Two small cameras watch the ground ahead of a rover's wheels. They sit on an aluminium bar, 160 × 25 × 8 mm, and the bracket wanted here holds that bar to a round mast of 45 mm. Measure from the mast's axis, with heights from 26 mm below a 4.1 mm hole in the mast's back.

The middle of the bar's underside belongs 60 mm ahead and 36 mm up, tilted 12° nose down. The bar has two M4 clearance holes, 24 mm apart about its middle. Bar and cameras weigh 0.36 kg; as the lenses reach forward, this weight acts about 85 mm ahead of the axis. The bracket has to go on and off without marking the mast, and must return to the same heading each time, since the cameras are calibrated. A cable duct stays on the mast beside the bracket. Seen from the front it lies to the right, 48° round toward the back; it is 16 mm deep and 25 mm wide, with its middle 39 mm from the axis. Clips glued round the mast hold it, from 73 mm up, and nothing slides past them; the mast itself can be unscrewed and lifted out of its foot. Two a year are needed.

The load is small, 3.5 N at 85 mm, so the shape counts for more than strength. A clamp, a tilted seat and a rib in one piece would take many set-ups to mill. Sintered PA12 gives them in one go, without a tool, and is soft enough not to mark the mast.

The clamp is a split ring, 52 mm high with a wall of about 6 mm. It can't open far enough to come off sideways, and the duct's clips bar the way up, so it goes on and off over the mast's lower end, with the mast lifted out of its foot; it passes the duct with 2.5 mm to spare. Two M4 screws, 32 mm apart, draw its 9 mm ears together across a 2 mm slit. Their heads go in front and their inserts in the rear ear, since the duct passes less than 5 mm behind the ears and leaves no room for a key. On the back a flat pad holds another M4 insert, whose screw enters the mast's 4.1 mm hole and sets the heading.

The nose is 38 mm wide. It is about 32 mm deep where it leaves the ring and tapers to 10 mm at its tip, as the bending does. Its top is cut at 12°, so the bar lies flat on it. Threads in PA12 would wear, so all screws run in threaded inserts melted into 5 mm holes.

The model, in CadQuery:

```python
"""Camera arm. A slit collar round the mast, with a nose that carries the camera bar."""

import math

import cadquery as cq

MAST_D = 45
CLAMP_H = 52
CLAMP_OD = 57
CLAMP_EAR_X = 31
CLAMP_EAR_T = 9
CLAMP_SLIT = 1
BAR, BAR_REACH, BAR_RISE, BAR_DIP, BAR_SCREW_X = (160, 25, 8), 60, 36, 12, 12

CLAMP_SCREWS = [(CLAMP_EAR_X, z) for z in (10, CLAMP_H - 10)]
dip = math.radians(BAR_DIP)
BAR_SEAT = cq.Plane(
    origin=(0, -BAR_REACH, BAR_RISE), xDir=(1, 0, 0), normal=(0, -math.sin(dip), math.cos(dip))
)  # the underside of the camera bar, from the clamp's foot
INSERT_D, INSERT_L = 5, 6  # heat-set insert M4

nose, heel = (BAR_SEAT.toWorldCoords((0, y, 0)) for y in (-BAR[1] / 2, BAR[1] / 2 + 6))
root, ear = 10 - CLAMP_OD / 2, CLAMP_SLIT + CLAMP_EAR_T

ears = (
    cq.Workplane("XY")
    .box(CLAMP_EAR_X + 6, 2 * ear, CLAMP_H, centered=(False, True, False))
    .edges("|Z")
    .fillet(2)
)
back = cq.Workplane("XY").box(2 * INSERT_D, (CLAMP_OD + 1) / 2, CLAMP_H, centered=(True, False, False))
bracket = (
    cq.Workplane("YZ")
    .polyline([(root, 4), (root, heel.z), (heel.y, heel.z), (nose.y, nose.z), (nose.y, nose.z - 10)])
    .close()
    .extrude(BAR_SCREW_X + 7, both=True)
)
bore = cq.Workplane("XY").circle(MAST_D / 2 + 0.05).extrude(CLAMP_H)
slit = cq.Workplane("XY").box(CLAMP_OD, 2 * CLAMP_SLIT, CLAMP_H, centered=(False, True, False))

clamp_holes = (
    cq.Workplane("XZ", origin=(0, ear, 0))
    .pushPoints(CLAMP_SCREWS)
    .circle(INSERT_D / 2)
    .extrude(2 * ear)
)
bar_holes = (
    cq.Workplane(BAR_SEAT)
    .pushPoints([(-BAR_SCREW_X, 0), (BAR_SCREW_X, 0)])
    .circle(INSERT_D / 2)
    .extrude(-(INSERT_L + 3))
)
back_hole = (
    cq.Workplane("XZ", origin=(0, (CLAMP_OD + 1) / 2, CLAMP_H / 2))
    .circle(INSERT_D / 2)
    .extrude(INSERT_L + 3)
)

result = (
    cq.Workplane("XY")
    .circle(CLAMP_OD / 2)
    .extrude(CLAMP_H)
    .union(ears)
    .union(back)
    .union(bracket)
    .cut(bore)
    .cut(slit)
    .cut(clamp_holes)
    .cut(bar_holes)
    .cut(back_hole)
)
```
